- The fixed half of a steriliser's door hinge. 2,000 a year.
- Datum, mm: the upright hinge axis at mid-height; x right, y back toward the chamber, z up.
- It stands on a flat face at y = 43. Two M10 screws come through that face at x = 0, z = ±18, and reach 13.5 in. Two 4 mm dowels at x = -8, z = ±26 reach 8 in.
- A 14 mm pin turns in two flanged bushes, one from each end: 16 outside, 11 deep, flange 22 across and 1 thick.
- The door's two bars carry the pin. Their inner faces are at z = ±32.
- A 10 mm post on the door circles the axis at a radius of 22.8, passing in front and to the left. It must stop against the lug at 104°, with its centre at x = -18, y = 14.
- Steam thrust on the door pulls the pin forward with 7.9 kN.

The lug is hinge bearing and door stop in one block. I make it from C45 flat bar, sawn and then milled from three sides, and zinc-plate it.

Height follows from the bars: 61.6 mm plus two 1 mm flanges leaves 0.4 mm of play in the 64 mm between them. The block is 26 mm wide round a 16 mm bore, so the thrust pulls on two walls of 5 mm: 7,900 / (2 × 5 × 61.6) = 13 MPa. The width is really there for the 22 mm flanges and the M10 threads.

The left flank, at x = -13, is flat and stops the post at 104°. The nose must be round. The post's inner side passes 17.8 mm from the axis, and a square corner would stand out 18.4 mm and catch it.

The M10 holes are threaded 19 mm deep, and their drill points end 8 mm short of the bore. The bore is held to H7 for the pressed bushes.

The part in build123d (millimetres):

```python
"""Hinge lug."""

from build123d import *

HINGE_X = -158
HINGE_Y = -43
LUG_R, LUG_H, LUG_SCREWS = 13, 61.6, (-18, 18)
DOWEL = (4, 24)
LUG_DOWELS = [(HINGE_X - 8, z) for z in (-26, 26)]
LOW = (Align.CENTER, Align.CENTER, Align.MIN)
CUT = Mode.SUBTRACT
Y = Vector(0, 1, 0)


def on(at, z, x=None):
    """The place at a point, with its z axis along z."""
    return Plane(at, x_dir=x, z_dir=z).location


def rods(d, length, way, places, mode=Mode.ADD):
    with Locations(*[on(p, way) for p in places]):
        Cylinder(d / 2, length, align=LOW, mode=mode)


def holes(d, depth, way, places):
    rods(d, depth, way, places, CUT)


def drilled(d, depth, way, places, thread=None):
    """Blind holes that end in the drill's point; thread: its diameter and depth."""
    holes(d, depth, way, places)
    with Locations(*[on(Vector(p) + way * depth, way) for p in places]):
        Cone(d / 2, 0, 0.3 * d, align=LOW, mode=CUT)
    if thread:
        holes(*thread, way, places)


with BuildPart() as lug:
    with BuildSketch(Plane.XY.offset(-LUG_H / 2)):
        Circle(LUG_R)
        Rectangle(2 * LUG_R, -HINGE_Y, align=(Align.CENTER, Align.MIN))
        Circle(8, mode=CUT)  # H7 for the bushes
    extrude(amount=LUG_H)
    drilled(8.5, 24, -Y, [(0, -HINGE_Y, z) for z in LUG_SCREWS], (10, 19))
    drilled(DOWEL[0] - 0.2, 11, -Y, [(x - HINGE_X, -HINGE_Y, z) for x, z in LUG_DOWELS], (DOWEL[0] + 0.02, 9))

result = lug.part
```
